Behind the front panel of a cooker hood, a housing must enclose the mains switches and hold them against a hard finger push of about 30 N. Take as datum the panel's rear face on the centreline, 16 mm above the hood's underside: two M3 studs with 4.5 mm flanges stand on the panel 61 mm either side and 6 mm up; the switch bank has M3 tapped lugs 45 mm either side, 0.5 mm up, with rear faces 17.7 mm back; its 72 x 63.6 x 1.6 mm board has its top face 5.5 mm down and its front edge 0.2 mm back; and the wires leave through a snap-in grip for a 12.7 mm hole, 3 mm up at the rear. There is room for 150 mm of width, 85 mm of depth, and 15 mm below and 15.5 mm above the datum, falling to 13 mm at the sides, the keys must be centred in a window with 0.4 mm to spare, and 30,000 are needed a year.

Live parts call for a flame-retardant insulator, and the finger's push for a stiff one, so I mould the box in PA6-GF30 V0 with 2 mm walls and 1 degree of draft. The panel closes its open mouth, which saves a lid.

- It is 28 mm high, to fit between floor and roof.
- The front is 104 mm wide and 19.7 mm deep. This puts the inside of the step against the bank's lugs, and two screws from behind hold the bank there.
- Behind the step it narrows to 80 mm and runs 66 mm back, just past the board.
- Two pairs of short rails at the rear hold the board's edge with about 0.2 mm play above and below.
- The ears have 5.5 mm holes round the studs' 4.5 mm flanges. The box can move 0.5 mm each way, enough to centre the keys before the nuts are tightened. An M3 nut is 5.5 mm across flats, no wider than the hole, so each nut bears on a large washer, 9 mm across and 0.8 mm thick, which covers the hole wherever the box is set.

The part in CadQuery (millimetres):

```python
"""Switch box. The origin is the brief's datum, with y upward and z toward the rear.
KEY_Z, HOUSING_Z, STUD_Z, LOOM_Z and BOARD_TOP are heights above the hood's underside."""

import cadquery as cq

DRAFT = 1
KEY_Z = 16.5
HOUSING_W, HOUSING_REAR_W, HOUSING_H, HOUSING_D, HOUSING_Z, PLASTIC = 104, 80, 28, 66, 16, 2  # switch box
STUD_X = 61
STUD_Z = 22
LOOM_Z = 19
GRIP_HOLE = 12.7
BOARD_T = 1.6
BOARD_TOP = 10.5
BOARD_GAP = 0.2
BANK_Y = 11.5
BANK_LUG_X = 45
BANK_LUG = 6
HOUSING_STEP = BOARD_GAP + BANK_Y + BANK_LUG + PLASTIC
SIDES = (-1, 1)


def pierce(body, seats, d):
    return body.cut(cq.Workplane().pushPoints(seats).cylinder(8, d / 2))


def block(w, d, h, corner, edge):
    """A drafted block with rounded corners and a rounded top."""
    profile = cq.Sketch().rect(w, d).vertices().fillet(corner)
    return cq.Workplane().placeSketch(profile).extrude(h, taper=DRAFT).faces(">Z").edges().fillet(edge)


def shell(steps, d, ears, hole):
    """A moulded box of one or more steps (width, height), open at z = 0, with two screw ears."""
    box = cq.Workplane()
    for w, h in steps:
        box = box.add(block(w, d, h, 2 + PLASTIC, PLASTIC + 0.6))
    box = box.combine()
    box = box.union(
        cq.Workplane()
        .center(0, ears[0][1])
        .slot2D(ears[1][0] - ears[0][0] + 11, 11)
        .extrude(PLASTIC)
    )
    for w, h in steps:
        box = box.cut(block(w - 2 * PLASTIC, d - 2 * PLASTIC, h - PLASTIC, 2, 0.6))
    return pierce(box, ears, hole)


# The fascia closes its mouth. The bank is screwed to its step, and wide holes in its ears let the keys be centred in their window
box = shell(
    [(HOUSING_W, HOUSING_STEP), (HOUSING_REAR_W, HOUSING_D)],
    HOUSING_H,
    [(s * STUD_X, STUD_Z - HOUSING_Z) for s in SIDES],
    5.5,
)
rails = (  # rails steady the board's rear edge
    cq.Workplane("XY", origin=(0, BOARD_TOP - BOARD_T / 2 - HOUSING_Z, HOUSING_D - PLASTIC))
    .rarray(HOUSING_REAR_W - 9.6, BOARD_T + 2.4, 2, 2)
    .rect(6.4, 2)
    .extrude(-8, taper=DRAFT)
)
box = box.union(rails)
box = pierce(box, [(s * BANK_LUG_X, KEY_Z - HOUSING_Z, HOUSING_STEP) for s in SIDES], 3.2)
box = pierce(box, [(0, LOOM_Z - HOUSING_Z, HOUSING_D)], GRIP_HOLE)

result = box
```
